A dredger's discharge hose is coupled at its tail to a flanged DN80 cam fitting, 156 mm across the flange, with four M10 screws on a 130 mm circle at 45 degrees and a barbed tail, 78 across, that passes forward through its mount. The mount hangs by one vertical edge, 82 mm from the fitting's axis, on the outer edge of a 9.5 mm steel bulkhead, and faces 30 degrees away from it. A 9.5 mm gusset, welded to both, closes the foot of the wedge between them, from 20 to 158 mm out from that edge. The hose can drag with 2 kN, beyond which the tracks slip; everything is under water and knocked about, and 40 a year are made.

The plate is held by its upright edge and, at its foot, by the gusset, which takes bending off the upright weld. Even as a cantilever from that edge alone, the plate would see only 2,000 x 82 / 2,482 = 66 MPa in 9.53 mm S355. It is 164 square, which leaves 4 mm round the 156 flange and gives a weld of 164. The middle is cut out to 82, 2 mm clear of the tail's barbs all round, so the fitting goes in from the rear without unscrewing anything else. The four M10 holes are tapped in the plate, over six turns each, because nuts on the front would be hard to reach beside the hose. The free upper corner is rounded to 40 mm so that hoses and slings slide off it. Laser-cut, drilled, tapped and painted.

CAD program (build123d, mm):

```python
"""Outlet plate. It carries the outlet coupling; its edge toward +x is welded to the bulkhead."""

import math
from build123d import *

HEAVY = 9.53
CUT = Mode.SUBTRACT


def polar(r, degrees, about=(0, 0)):
    return (about[0] + r * math.cos(math.radians(degrees)), about[1] + r * math.sin(math.radians(degrees)))


def circle_of(pcd, count, first=0, about=(0, 0)):
    return [polar(pcd / 2, first + k * 360 / count, about) for k in range(count)]


def holes(d, points):
    """Round holes in the sketch at hand."""
    with Locations(*points):
        Circle(d / 2, mode=CUT)


def outline(*points):
    """A polygon in the sketch at hand; a third number rounds that corner."""
    face = Face(Wire.make_polygon([p[:2] for p in points]))
    face = face if face.normal_at().Z > 0 else Face(Wire.make_polygon([p[:2] for p in points[::-1]]))
    for p in points:
        if len(p) > 2:
            face = face.fillet_2d(p[2], [face.vertices().sort_by_distance(p[:2])[0]])
    add(face)


def plate(flat, thickness):
    with BuildPart() as piece:
        extrude(flat.sketch, thickness)
    return piece.part


OUTLET_BOLTS = circle_of(130, 4, 45)
SLURRY_BORE = 76
HOSE_BULKHEAD = 82

half = HOSE_BULKHEAD
with BuildSketch() as flat:
    outline((-half, -half), (half, -half), (half, half), (-half, half, 40))
    Circle(SLURRY_BORE / 2 + 3, mode=CUT)
    holes(10, OUTLET_BOLTS)

result = plate(flat, HEAVY)
```
